This upright carries one rear corner of a floating-top laboratory table, at most 1.9 kN straight down. Its lower end stands on a 50 x 50 x 3 mm foot plate and its upper end, 611 mm higher, carries a 96 x 50 x 6 mm head plate. A 50 mm square side rail meets it 187 mm above its lower end. On the face toward the table's middle, at the same height, sits a 6 mm thick pad for a cross rail; two M10 screws, 76 mm apart vertically, come through the pad and 4 mm further. From above, a round tail of 28 mm hangs 54 mm down inside the leg with its axis 5 mm off the leg's centre, and must not touch. We need 300 a year, for dry indoor use.

The leg has to be hollow for the tail and flat-sided for the rail and pad, so it is 50 x 50 x 4 mm square tube in S235, sawn square to 611 mm. The load hardly matters: 1,900 N on about 708 mm² is under 3 MPa.

The inside is 42 mm wide. With the tail 5 mm off centre, 21 - 5 - 14 leaves 2 mm of air at the nearest wall.

The wall also has to hold screws. Its 4 mm and the pad's 6 mm, tapped together, give 10 mm of thread, one full diameter of M10. The two holes therefore go through the inner wall only, 149 and 225 mm above the lower end, and are drilled and tapped after the pad is welded on so that the thread runs through both. S235 welds to the plates and the rail without special care.

The part in CadQuery (millimetres):

```python
"""Rear leg."""

import cadquery as cq

TUBE, TUBE_WALL, TUBE_R = 50, 4, 6  # wall and rail pad together hold one diameter of thread
LEG_TOP = 614
RAIL_Z = 190
FOOT_T = 3
BOLT = 10
BOLT_PITCH = 76
LEG_L = LEG_TOP - FOOT_T


def hollow_section(w, h, wall, r, length):
    outer = cq.Workplane("XY").rect(w, h).extrude(length).edges("|Z").fillet(r)
    inner = (
        cq.Workplane("XY")
        .rect(w - 2 * wall, h - 2 * wall)
        .extrude(length)
        .edges("|Z")
        .fillet(r - wall)
    )
    return outer.cut(inner)


def make_front_leg():
    return hollow_section(TUBE, TUBE, TUBE_WALL, TUBE_R, LEG_L)


result = (
    make_front_leg()
    .copyWorkplane(cq.Workplane("YZ", origin=(TUBE / 2, 0, RAIL_Z - FOOT_T)))
    .pushPoints([(0, -BOLT_PITCH / 2), (0, BOLT_PITCH / 2)])
    .hole(BOLT, 2 * TUBE_WALL)
)
```
